Design the link from shoulder to elbow of a 180 kg robot arm, 500 a year. Datum: shoulder axis; x rearward, y right, z to the elbow, 1,250 mm away on a parallel axis.

- Shoulder gearbox output at y = 150: 180 mm pilot, sixteen M16 on 230.
- Elbow gearbox output at y = 190: 130 mm pilot, eighteen M12 on 180.
- A balancing rod pulls up to 40 kN on a 40 mm pin at x 197, z -35. Its eye is 60 wide, centred at y = 232, and swings.
- Leaning fully back, you meet the rod's drum, 332 across: front end centred at x 268, z 209, its body rising from there, 16° rearward of z.
- Stop buffers push with 100 kN at radius 250 from the shoulder (y 122, 12° forward), and with 63 kN at radius 222 below the elbow (y 153).
- Two conduits, 70 and 62 mm, climb along it.
- A gauge cartridge for zeroing each joint screws into that joint's stop lug, M8, with its pin toward the axis. An earth lead needs an M6 thread at the shoulder.

Stiffness matters most.

Stiffness over 1,250 mm asks for a closed box and a high modulus: ductile iron, sand cast round a core, with 9 mm walls. Mid-length the box is about 275 × 235 mm. A shoulder crash gives 100 kN × 0.25 m = 25 kN m; even on the slimmer section near the elbow that is about 50 MPa, so stiffness and casting set the wall.

The ends are solid plates, 28 mm at the shoulder and 22 mm at the elbow, with open bowls behind them for the screws. Both seats are milled in one set-up, which keeps the axes parallel.

Two lugs hold the pin either side of a 62 mm slot for the rod's eye. The shoulder's bowl has a radius of 143 mm, which leaves over 9 mm of iron behind that slot; 148 mm would leave only about 5 mm. The M16 heads, which reach out to 127 mm, clear it. The rear is dished where the drum comes in. Stop lugs 60 mm wide have ribs behind them. One conduit runs outside and one inside the box, clamped back to back by screws through 34 mm bosses.

The model, in FreeCAD:

```python
"""Link arm."""

import math
import FreeCAD as App
import Part
from FreeCAD import Vector

A2_X, A2_Z = -350, 750  # shoulder, from the middle of the foot
LINK = 1250  # shoulder to elbow
A2_RANGE = (-146, 0)
STOCK = 3  # left on castings where they are machined
PLAY = 0.06  # clearance of a sliding fit
X, Y, Z = Vector(1, 0, 0), Vector(0, 1, 0), Vector(0, 0, 1)
XY = App.Placement()
XZ = App.Placement(Vector(0, 0, 0), App.Rotation(X, 90))
PITCH = {6: 1, 8: 1.25}
CLEAR = {8: 9, 12: 13.5, 16: 17.5}


def facing(origin, up, x=None):
    """A work plane at origin that looks along up."""
    if x is None:
        x = Y if abs(up.x) > 0.9 else X
    return App.Placement(Vector(origin), App.Rotation(x, up.cross(x), up, "ZXY"))


def shifted(plane, x, y, z):
    """The plane moved along its own axes."""
    return App.Placement(plane.multVec(Vector(x, y, z)), plane.Rotation)


def polar(r, degrees):
    return r * math.cos(math.radians(degrees)), r * math.sin(math.radians(degrees))


def ring_of(circle, count):
    """Points on a pitch circle, half a step off the x axis."""
    return [polar(circle / 2, 360 * (k + 0.5) / count) for k in range(count)]


def corners(width, height, x=0, y=0, r=0):
    return [(x + i * width / 2, y + j * height / 2, r)[:3 if r else 2] for i, j in ((-1, -1), (1, -1), (1, 1), (-1, 1))]


def contour(points):
    """A closed wire through corners (x, y) or (x, y, radius)."""
    turns = []
    for before, here, after in zip([points[-1], *points], points, [*points[1:], points[0]]):
        p = Vector(here[0], here[1], 0)
        r = here[2] if len(here) > 2 else 0
        if not r:
            turns.append((p,))
            continue
        u = (Vector(before[0], before[1], 0) - p).normalize()
        v = (Vector(after[0], after[1], 0) - p).normalize()
        half = u.getAngle(v) / 2
        middle = (u + v).normalize()
        turns.append((p + u * (r / math.tan(half)), p + middle * (r / math.sin(half) - r), p + v * (r / math.tan(half))))
    edges = []
    for turn, following in zip(turns, [*turns[1:], turns[0]]):
        if len(turn) == 3:
            edges.append(Part.Arc(*turn).toShape())
        if (following[0] - turn[-1]).Length > 1e-6:
            edges.append(Part.LineSegment(turn[-1], following[0]).toShape())
    return Part.Wire(edges)


def pear(r1, r2, span, lean=0, at=(0, 0)):
    """A closed wire round two circles, the second one span away from the first."""
    a = math.degrees(math.acos((r1 - r2) / span))
    near = [Vector(*polar(r1, k), 0) for k in (a, 180, -a)]
    far = [Vector(*polar(r2, k), 0) + X * span for k in (-a, 0, a)]
    wire = Part.Wire([Part.Arc(*near).toShape(), Part.LineSegment(near[2], far[0]).toShape(),
                      Part.Arc(*far).toShape(), Part.LineSegment(far[2], near[0]).toShape()])
    wire.Placement = App.Placement(Vector(*at, 0), App.Rotation(Z, lean))
    return wire


def sketch(outline):
    return Part.Face(contour(outline) if isinstance(outline, list) else outline)


def prism(outline, low, high, plane=XY, edge=0):
    """The outline drawn out from low to high; edge rounds the rims of both ends."""
    solid = sketch(outline).translated(Vector(0, 0, low)).extrude(Vector(0, 0, high - low))
    if edge:
        solid = solid.makeFillet(edge, [e for e in solid.Edges if abs(e.Vertexes[0].Z - e.Vertexes[-1].Z) < 1e-4])
    return solid.transformed(plane.toMatrix())


def side_slab(outline, y0, y1, edge=0):
    """An outline in x and z, from y0 to y1."""
    return prism(outline, -y1, -y0, XZ, edge)


def turned(profile, plane=XY):
    """A half section (r, z) turned about the plane's normal."""
    section = sketch(profile).transformed(XZ.toMatrix())
    return section.revolve(Vector(0, 0, 0), Z, 360).transformed(plane.toMatrix())


def rod(d, low, high, plane=XY, at=(0, 0)):
    return Part.makeCylinder(d / 2, high - low, Vector(*at, low)).transformed(plane.toMatrix())


def eased(rows, count):
    """Rows at even steps, on curves through the given ones that never overshoot them."""
    steps = [b[0] - a[0] for a, b in zip(rows, rows[1:])]
    rates = [[(v - u) / h for u, v in zip(a, b)] for a, b, h in zip(rows, rows[1:], steps)]
    slopes = [rates[0], *([2 * p * q / (p + q) if p * q > 0 else 0 for p, q in zip(a, b)] for a, b in zip(rates, rates[1:])), rates[-1]]
    out = []
    for i in range(count):
        s = rows[0][0] + i * sum(steps) / (count - 1)
        k = min(sum(r[0] <= s for r in rows), len(steps)) - 1
        t, h = (s - rows[k][0]) / steps[k], steps[k]
        out.append([(1 + 2 * t) * (1 - t) ** 2 * a + t * (1 - t) ** 2 * h * p + t * t * (3 - 2 * t) * b + t * t * (t - 1) * h * q
                    for a, b, p, q in zip(rows[k], rows[k + 1], slopes[k], slopes[k + 1])])
    return out


def flowing(rows, wall=0, count=10):
    """A smooth body along z through rows (place, u0, u1, v0, v1, corner radius); with a wall, the room in it."""
    wires = [contour(corners(u1 - u0 - 2 * wall, v1 - v0 - 2 * wall, (u0 + u1) / 2, (v0 + v1) / 2, r - wall)).translated(Vector(0, 0, s))
             for s, u0, u1, v0, v1, r in eased(rows, count)]
    return Part.makeLoft(wires, True, False, False, 8)


def seat(plane, d, high, inner=0):
    a, b = inner / 2, d / 2
    return turned([(a, 0), (b, 0), (b, high), (a, high)], plane)


def side_face(plane, up, wide, below, above):
    """A seat on the plane, made by the side of a cutter of 20 that comes from up."""
    normal = plane.Rotation.multVec(Z)
    return prism(corners(wide + 20, 20, r=10), 0, below + above, facing(plane.Base + normal * 10 - up * below, up, up.cross(normal)))


def hole_section(d, depth, tap):
    top = 0.5
    mouth = [(0, top), (d / 2, top)]
    if not tap:
        return [*mouth, (d / 2, -depth), (0, -depth)]
    core, floor = (d - PITCH[d]) / 2, -depth - 2 * PITCH[d]
    return [*mouth, (d / 2, -depth), (core, -depth), (core, floor), (0, floor)]


def holes(plane, points, d, depth, tap=False):
    tool = turned(hole_section(d, depth, tap))
    return [tool.transformed(shifted(plane, x, y, 0).toMatrix()) for x, y in points]


def passing(plane, bolts, depth):
    m, circle, count = bolts
    return holes(plane, ring_of(circle, count), CLEAR[m], depth)


# out_bolts: thread, pitch circle, count
A2_GEAR = {"body": 350, "face": 88, "out_bolts": (16, 230, 16), "pilot": 180}
A3_GEAR = {"body": 300, "face": 50, "out_bolts": (12, 180, 18), "pilot": 130}
PILOT_HIGH = 5
GAUGE_THREAD = 10
CASE_NOTCHES = {"A2": (258, 60), "A3": (90, 13)}  # degrees round a reducer's case, and along it
GAUGE_SEAT = 20  # every cartridge stands on a face that is machined from its axis


def gauge_holes(plane, wall):
    """The thread for a cartridge, and the way for its stem through a thick wall."""
    return [*holes(plane, [(0, 0)], 8, GAUGE_THREAD + 2, tap=True), *holes(plane, [(0, 0)], 6.5, wall)]


LUG_WIDE = 60
LUG_DEEP = 64
OVERRUN = 2
A2_CRUSH = 9  # the link arm runs on so many degrees into either buffer, clear of the counterbalance
CLAMP_SCREWS = [(0, -56), (0, 56)]
RIGHT_WALL = 62  # its outer face carries the A2 reducer
DRUM_Y = 232
TRUNNION = (335, 630)
A2_STOP_R, A2_STOP_Y, A2_LUG_AHEAD = 250, RIGHT_WALL + CASE_NOTCHES["A2"][1], 270 - CASE_NOTCHES["A2"][0]  # the lug stands this many degrees before the link arm's line
LINK_FOOT, LINK_FOOT_PLATE = RIGHT_WALL + A2_GEAR["face"], 28
A3_FACE = 140
LINK_HEAD, LINK_HEAD_PLATE = A3_FACE + A3_GEAR["face"], 22
LINK_ROWS = [(-10, -186, 160, 156, 318, 40), (120, -186, 148, 156, 372, 44), (280, -178, 136, 160, 405, 48), (520, -152, 133, 176, 416, 48), (800, -128, 135, 186, 408, 46),
             (1000, -124, 140, 194, 378, 42), (1130, -140, 148, 196, 335, 36), (LINK + 10, -152, 152, 196, 286, 30)]  # z, front, rear, inner, outer, corner
LINK_WALL = 9
CRANK_R = 200  # the counterbalance's pin lies on the line from A2 to the trunnions when the link arm is upright
CRANK_PIN = polar(CRANK_R, math.degrees(math.atan2(TRUNNION[1] - A2_Z, TRUNNION[0] - A2_X)))
CRANK_PIN_D = 40
LUG_GAP = 62
LUG_OUT = 302
DISH_R, DISH_AHEAD = 169, 14  # the link arm's back is dished for the drum's nose, and runs out ahead of it at 45 degrees
CRANK_SEAT, CRANK_HEAD, CRANK_SCREWS = facing((CRANK_PIN[0], LUG_OUT - 12, CRANK_PIN[1]), Y), 70, [(0, -27), (0, 27)]
FOOT_PLANE, HEAD_PLANE = facing((0, LINK_FOOT, 0), -Y), facing((0, LINK_HEAD, LINK), -Y)
A3_STOP_R, A3_STOP_Y = 222, A3_FACE + CASE_NOTCHES["A3"][1]
A2_GAUGE = App.Placement(Vector(0, 0, 0), App.Rotation(Y, -A2_LUG_AHEAD)) * facing((0, A2_STOP_Y, A2_STOP_R + LUG_DEEP / 2), Z)
A3_GAUGE = facing((0, A3_STOP_Y, LINK - A3_STOP_R - LUG_DEEP / 2), -Z)
LINK_EARTH = facing((0, LINK_FOOT + LINK_FOOT_PLATE, 40), Y, Z)
LINK_CLAMPS = [facing((-10, 402, 200), Y, Z), facing((10, 394, 1015), Y, Z)]
CLAMP_BOSS = 34  # the screws of these two clamps also hold the motor harness inside the link arm


def output_seats(plane, g, plate):
    """For a reducer's carrier, on a plane that looks at the reducer: face, pilot, and the screws' seat behind the plate."""
    normal = plane.Rotation.multVec(Z)
    back = facing(plane.Base - normal * plate, -normal)
    m, circle, count = g["out_bolts"]
    return [seat(plane, g["body"] + 30, STOCK + 1, g["pilot"] - 30),
            seat(shifted(plane, 0, 0, -PILOT_HIGH), g["pilot"] + PLAY, PILOT_HIGH + STOCK + 1),
            seat(back, circle + 2 * m, STOCK + 1, circle - 44 + 2 * m - 20)]


LINK_SEATS = [*output_seats(FOOT_PLANE, A2_GEAR, LINK_FOOT_PLATE), *output_seats(HEAD_PLANE, A3_GEAR, LINK_HEAD_PLATE),
              seat(CRANK_SEAT, CRANK_HEAD + 2, 42), seat(LINK_EARTH, 84, STOCK + 1),
              *[side_face(p, -Y, LUG_WIDE + 2, GAUGE_SEAT / 2, 30) for p in (A2_GAUGE, A3_GAUGE)]]
LINK_HOLES = [*passing(FOOT_PLANE, A2_GEAR["out_bolts"], LINK_FOOT_PLATE + 1), *passing(HEAD_PLANE, A3_GEAR["out_bolts"], LINK_HEAD_PLATE + 1),
              *holes(facing((CRANK_PIN[0], LUG_OUT, CRANK_PIN[1]), Y), [(0, 0)], CRANK_PIN_D, LUG_OUT - LINK_FOOT),
              *[tool for p in LINK_CLAMPS for tool in holes(p, CLAMP_SCREWS, CLEAR[8], CLAMP_BOSS + 1)],
              *holes(LINK_EARTH, [(0, 0)], 6, 16, tap=True),
              *holes(CRANK_SEAT, CRANK_SCREWS, 6, 13, tap=True),
              *gauge_holes(A2_GAUGE, LUG_DEEP), *gauge_holes(A3_GAUGE, LUG_DEEP)]


def link_casting():
    foot, head = facing((0, 0, 0), Y), facing((0, 0, LINK), Y)
    lean, back = math.degrees(math.atan2(CRANK_PIN[1], CRANK_PIN[0])), OVERRUN + A2_CRUSH - 90 - A2_RANGE[0]
    shoulder = App.Placement(Vector(A2_X, 0, A2_Z), App.Rotation(Y, back))
    nose = shifted(shoulder.inverse() * drum_place(back), 0, 0, GUIDE_FRONT + DISH_AHEAD)

    def dish(wall):
        return turned([(0, -200), (DISH_R + wall, -200), (DISH_R + wall, wall * (math.sqrt(2) - 1), 30 + wall), (0, DISH_R + wall * math.sqrt(2))], nose)

    room = flowing(LINK_ROWS, LINK_WALL, 12).common(prism(corners(600, 1000), 0, LINK))
    room = room.fuse(turned([(0, 170), (179, 170), (179, 200, 100), (163, 302, 10), (0, 302)], foot))
    room = room.fuse(turned([(0, 200), (152, 200), (148, 271, 8), (0, 271)], head)).removeSplitter()
    room = room.cut(rod(372, 100, LINK_FOOT + LINK_FOOT_PLATE + STOCK, foot))
    room = room.cut(rod(316, 100, LINK_HEAD + LINK_HEAD_PLATE + STOCK, head))
    room = room.cut(side_slab([(180, 170), (134, 20, 60), (134, -50, 60), (24, -200), (300, -200), (300, 170)], 100, 320))
    room = room.cut(dish(LINK_WALL))
    for p in LINK_CLAMPS:
        room = room.cut(prism(corners(40, 140, r=6), -CLAMP_BOSS, 0, p))
    for z, y in ((A2_STOP_R, 200), (LINK - A3_STOP_R, 236)):  # ribs behind the lugs of the stops
        room = room.cut(side_slab(corners(400, 30, 0, z), 100, y))

    link = flowing(LINK_ROWS, count=12).cut(dish(0))
    for body in [
        turned([(0, LINK_FOOT - STOCK), (160, LINK_FOOT - STOCK), (162, LINK_FOOT + 3), (190, LINK_FOOT + 3, 5), (190, 200, 100), (172, 312, 18), (0, 312)], foot),
        turned([(0, LINK_HEAD - STOCK), (140, LINK_HEAD - STOCK), (142, LINK_HEAD + 3), (164, LINK_HEAD + 3, 5), (158, 280, 16), (0, 280)], head),
        side_slab(pear(140, 56, CRANK_R, lean), LINK_FOOT + 8, LUG_OUT, edge=10),  # lugs of the crank pin
        prism(corners(LUG_WIDE, 70, 0, 11, 3), -LUG_DEEP, STOCK, A2_GAUGE),
        prism(corners(LUG_WIDE, 76, 0, -10, 3), -LUG_DEEP, STOCK, A3_GAUGE),
        *[prism(corners(44, 140, r=16), -32, 0, p) for p in LINK_CLAMPS],
        rod(90, 185, 198, facing((14, 0, 930), Y)),
        *[rod(30, 395, 421, foot, p) for p in [(-85, -470), (-75, -610)]],
    ]:
        link = link.fuse(body)
    link = link.removeSplitter().cut(room)
    # a bowl round the screws at each end; the foot's leaves a full wall behind the rod's slot
    link = link.cut(side_slab(pear(143, 110, 45, 90), LINK_FOOT + LINK_FOOT_PLATE + STOCK, 440))
    link = link.cut(side_slab(pear(118, 86, 85, -90, (0, LINK)), LINK_HEAD + LINK_HEAD_PLATE + STOCK, 440))
    # the rod swings between the lugs
    px, pz = CRANK_PIN
    link = link.cut(side_slab([(px + 140, pz + 230), (px - 8, pz + 74, 30), (px - 47, pz + 14, 40), (px - 47, pz - 18), (px - 165, pz - 185), (px + 140, pz - 185)],
                              DRUM_Y - LUG_GAP / 2, DRUM_Y + LUG_GAP / 2))
    link = link.cut(rod(50, 170, 215, facing((12, 0, 797), Y)))
    return link.removeSplitter()


def make_link_arm():
    link = link_casting()
    for tool in LINK_SEATS:
        link = link.cut(tool)
    return link.cut(LINK_HOLES).removeSplitter()


DRUM_FRONT = 365
FRONT_PLATE = 25


def crank_reach(lean):
    """From the trunnions to the crank pin, in the column's x and z, with the link arm leaning back so far."""
    c, s = polar(1, lean)
    return A2_X + CRANK_PIN[0] * c + CRANK_PIN[1] * s - TRUNNION[0], A2_Z - CRANK_PIN[0] * s + CRANK_PIN[1] * c - TRUNNION[1]


def drum_place(lean):
    return App.Placement(Vector(TRUNNION[0], DRUM_Y, TRUNNION[1]), App.Rotation(Y, math.degrees(math.atan2(*crank_reach(lean)))))


GUIDE_FRONT = DRUM_FRONT + FRONT_PLATE

result = make_link_arm()
Part.show(result)
```
